The lid of a robot's ball-shaped head comes off when its wiring needs attention. Two screws hold it, each pointing at the ball's centre through a 3.4 mm hole in the lid and another in the skin below. The lid is 133 mm in outer radius, which is where the screw heads sit; the skin's inside is at 128.8 mm. Both are 2 mm plastic, too thin to hold a thread, and this part gives each screw its hold behind the skin. A guest's tug on the lid, at most 60 N, is shared by the two. No fixing of its own may show outside. That makes 300 pieces a year.

I need a small block with a durable thread, fixed where nobody sees it. It is bonded inside the skin, so the screw passes lid and skin and pulls the block against them.

The block is a 14 mm cylinder, 7 mm high, in sintered nylon. Its outer end is domed to a radius of 128.6 mm, which leaves an even 0.2 mm for glue; a flat end would nearly double that gap in the middle, and the dome costs nothing to print. A tug only presses the block onto the skin: 30 N over about 140 mm² of bond is 0.2 MPa. The glue's own work is to keep the block from turning as the screw is driven: 0.5 N m shears the bond's rim at about 0.9 MPa, which an epoxy holds.

A lid that is opened for service would wear out a thread in nylon, so a 4 mm hole takes a melted-in M3 brass insert, 4 mm long. An 8 mm screw seated at 133 mm reaches about 3.5 mm into it. The hole runs right through, so a longer screw wouldn't jam.

The part in CadQuery (millimetres):

```python
"""Crown boss. Bonded inside the skin under the lid.

The origin is the top of the dome, on the screw's axis and 128.6 from the ball's centre; Z points outward.
"""

import cadquery as cq

BOND = 0.2
HEAD_R = 133
HEAD_WALL = 2
CROWN_BOSS = (14, 7)
BAND_R = HEAD_R - HEAD_WALL - BOND
VISOR_R = BAND_R - HEAD_WALL - BOND

dome = cq.Workplane("YZ", origin=(0, 0, -VISOR_R)).sphere(VISOR_R)

boss = (
    cq.Workplane("XY")
    .circle(CROWN_BOSS[0] / 2)
    .circle(2)  # M3 heat-set insert
    .extrude(-CROWN_BOSS[1])
    .intersect(dome)
)

result = boss
```
